- Body of a robot hand's finger drive: two racks slide in it, one each side of a pinion.
- Datum: the pinion's axis and the face toward the fingers.
- Racks: 70 long, 11.9 high, from 6.4 to 20 off the axis. Each slides 25 mm, between 47.5 mm either side of the middle. Each finger presses 210 N, 37 mm beyond the datum face.
- Pinion: 16 across its teeth.
- Gearhead: 32 across, its face 19 above the datum face, two M3 threads 25 apart.
- Hand body: sits on top, 24 above the datum face, and takes two M4 screws 44 apart from below.
- A cover closes the datum face, on two M4 screws 84 apart and the hand body's two, which pass through it. An air block hangs on one side, on two M3 screws 13 apart and 16 up.
- Racks are greased in place, through holes that push-in plugs for 6 mm close afterwards. 40 a year.

The racks need straight, hard walls close to the gearhead's axis, so everything is milled in one block, 46 × 100 × 24, of 6061-T6. Hard anodising gives the sliding faces their wear surface.

Each way is 13.75 wide, 12 deep and 96 long. That leaves a rack 0.15 mm of side play, 0.1 of height, and 0.5 mm beyond each end of its travel. The pressing finger tries to tilt its rack with 210 × 43 = 9 N m, which the roof of the way and the cover take over the rack's 70 mm.

A 17 mm bore for the pinion opens into both ways. The gearhead sinks 5 mm into a 32.03 seat, which centres the pinion between the racks. All screws from below run through the web between the ways. The air block's M3 threads are centred 4 mm above the ways, in solid metal. A 6 mm hole in each end wall lets grease in.

The part in FreeCAD (millimetres):

```python
"""Rack guide. z points from the fingers to the hand body and starts at the robot's tool face: the datum face lies at z = -96."""

import FreeCAD as App
import Part
from FreeCAD import Vector

DOWN = Vector(0, 0, -1)
UP = Vector(0, 0, 1)
PITCH = {2.5: 0.45, 3: 0.5, 4: 0.7, 5: 0.8, 6: 1, 8: 1.25, 10: 1.5}
TAP_DRILL = {2.5: 2.05, 3: 2.5, 4: 3.3, 5: 4.2, 6: 5, 8: 6.8, 10: 8.5}
CLEAR = {2.5: 2.9, 3: 3.4, 4: 4.5, 5: 5.5, 6: 6.6, 8: 9, 10: 11}
COUNTERBORE = {3: 6, 4: 8, 5: 9.5, 6: 11, 8: 15, 10: 18}
SLIP = 0.06
HAND_Z = -72
GEARHEAD = (32, 43)
MOTOR_SINK = 5
HAND_MOTOR_SCREWS = 25
HAND_SCREWS = 44
GUIDE = (46, 100, 24)
GUIDE_R = 6
COVER_SCREWS = 84
MODULE = 0.8
PINION_TEETH = 18
PINION_R = MODULE * PINION_TEETH / 2
RACK_BACK = 20
RACK_H = 12
RACK_Y = (-47.5, 22.5)
GREASE_HOLE = 6
GREASE_X = 12
RACK_Z = HAND_Z - GUIDE[2]
NOZZLE_Z = -80
NOZZLE_SCREWS = 13


def drilled(part, place, d, depth):
    point, direction = place
    return part.cut(Part.makeCylinder(d / 2, depth, point, direction))


def tapped(part, place, d, depth, blind=True):
    """A thread at its major diameter; a blind one has the tap drill's two further pitches."""
    part = drilled(part, place, d, depth)
    if blind:
        part = drilled(part, place, TAP_DRILL[d], depth + 2 * PITCH[d])
    return part


def counterbored(part, place, d, depth, head):
    part = drilled(part, place, CLEAR[d], depth)
    return drilled(part, place, COUNTERBORE[d], head)


def rounded_block(x, length, width, height, r):
    """A block on the datum face, centred on (x, 0), with rounded upright edges."""
    block = Part.makeBox(length, width, height, Vector(x - length / 2, -width / 2, RACK_Z))
    return block.makeFillet(r, [e for e in block.Edges if e.BoundBox.ZLength > height / 2])


def nozzle_screws(x):
    return [(Vector(x, s * NOZZLE_SCREWS / 2, NOZZLE_Z), Vector(-1, 0, 0)) for s in (-1, 1)]


RACK_WAY = (PINION_R - MODULE - 0.1, RACK_BACK + 0.05, 1 - 2 * RACK_Y[0])  # from, to across; length
GREASE_PLACES = [(Vector(s * GREASE_X, -s * GUIDE[1] / 2, RACK_Z + RACK_H / 2), Vector(0, s, 0)) for s in (1, -1)]


def cover_screws(pitch, z):
    return [(Vector(0, s * pitch / 2, z), UP) for s in (-1, 1)]


def make_guide():
    near, far, length = RACK_WAY
    guide = rounded_block(0, *GUIDE, GUIDE_R)
    guide = drilled(guide, (Vector(0, 0, RACK_Z), UP), 2 * (PINION_R + MODULE) + 1, GUIDE[2])
    guide = drilled(guide, (Vector(0, 0, HAND_Z), DOWN), GEARHEAD[0] + SLIP / 2, MOTOR_SINK)
    for s in (-1, 1):
        guide = guide.cut(rounded_block(s * (near + far) / 2, far - near, length, RACK_H, 2.5))
    for s in (-1, 1):
        place = (Vector(0, s * HAND_MOTOR_SCREWS / 2, RACK_Z), UP)
        guide = counterbored(guide, place, 3, GUIDE[2], GUIDE[2] - 11)
    for s in (-1, 1):
        guide = drilled(guide, (Vector(0, s * HAND_SCREWS / 2, HAND_Z), DOWN), CLEAR[4], GUIDE[2])
    for place in cover_screws(COVER_SCREWS, RACK_Z):
        guide = tapped(guide, place, 4, 7)
    for place in nozzle_screws(GUIDE[0] / 2):
        guide = tapped(guide, place, 3, 9)
    for place in GREASE_PLACES:
        guide = drilled(guide, place, GREASE_HOLE, (GUIDE[1] - length) / 2)
    return guide.removeSplitter()


result = make_guide()
Part.show(result)
```
